One micro servo works the whole weapon of a small combat robot. It lies on its side and needs a holder.

- The case is 23 × 12 mm in section. Its two tabs have holes 27.8 mm apart for 2.2 mm screws. The tabs' rear face is the datum; the case runs on 19 mm behind it.
- The chassis has a pad under each end of the case, level with its lower side. A 2.2 mm screw comes up through each, 8.5 mm behind the datum and in line with the tab holes, and stands 5 mm proud.
- The pads have room for a foot 11.8 mm long, and for 33 mm across both.
- At stall the servo's crank is pulled forward with up to 30 N, 23 mm above the pads and 22 mm from the datum on the shaft's side, parallel to the line of the two screws.
- The servo warms up in use.
- One a year.

The pull tries to tip the servo off its pads: 30 N × 23 mm over 27.8 mm puts 25 N on the rear screw. Of the 5 mm that stand proud, the screw's point takes 1.8 mm and the hole's lead-in 0.3 mm. In the 2.9 mm of full thread that are left, that is 25 / (π × 2.2 × 2.9) = 1.2 MPa. The pull acts 22 + 8.5 = 30.5 mm from the screws' line, so it also twists the bracket: 30 × 30.5 / 27.8 = 33 N sideways on each screw. Each also takes half the pull itself, 15 N at right angles to that, which makes √(33² + 15²) = 36 N, or 36 / (2.2 × 2.9) = 5.6 MPa. Both are low, so screws straight into plastic will do.

The bracket is an arch over the case, 11.5 mm long, closed below by the pads. The opening is 23.4 × 12.1 mm, so the roof holds the case down almost without play. Each leg is 4.6 mm wide, enough for the tab screw from the front and the pad screw from below. The roof is only 1.4 mm thick and its corners are cut off to save weight.

It is printed in PETG, for the warmth, standing on the face that takes the tabs. The layers then run round the arch, along the pull in its legs.

The model, in build123d:

```python
"""Servo bracket. A sleeve over the servo's case, which holds it down on its bed. Built from the face that the tabs lie on, about the servo's axis."""

from build123d import *

PLAY = 0.2
LEAD_IN = 0.3
PILOT = 1.8
PILOT_DEPTH = 5.6
SERVO_L = 23
SERVO_W = 12
SERVO_END = 6
TAB_HOLES = 27.8
BRACKET_L, BRACKET_LEG, BRACKET_ROOF, BRACKET_SCREW_X = 11.5, 4.6, 1.4, 8.5
SERVO_MID = SERVO_L / 2 - SERVO_END
TAB_YS = [SERVO_MID - TAB_HOLES / 2, SERVO_MID + TAB_HOLES / 2]
BRACKET_W = SERVO_L + 2 * (PLAY + BRACKET_LEG)


def lead_in(diameter):
    """A cone that breaks the mouth of a hole at z = 0."""
    return Solid.make_cone(diameter / 2, diameter / 2 + LEAD_IN, LEAD_IN, Plane.XY.offset(-LEAD_IN))


inner_h = SERVO_W + PLAY / 2
with BuildPart() as bracket:
    with BuildSketch(Plane.YZ) as frame:
        with Locations((SERVO_MID, -SERVO_W / 2)):
            Rectangle(BRACKET_W, inner_h + BRACKET_ROOF, align=(Align.CENTER, Align.MIN))
            Rectangle(SERVO_L + 2 * PLAY, inner_h, align=(Align.CENTER, Align.MIN), mode=Mode.SUBTRACT)
        chamfer(frame.vertices().group_by(Axis.Y)[-1], 2 * BRACKET_ROOF)
    extrude(amount=BRACKET_L)
    with Locations([Pos(0, y) * Rot(0, -90, 0) for y in TAB_YS] + [Pos(BRACKET_SCREW_X, y, -SERVO_W / 2) * Rot(180, 0, 0) for y in TAB_YS]):
        Hole(PILOT / 2, PILOT_DEPTH)
        add(lead_in(PILOT), mode=Mode.SUBTRACT)

result = bracket.part
```
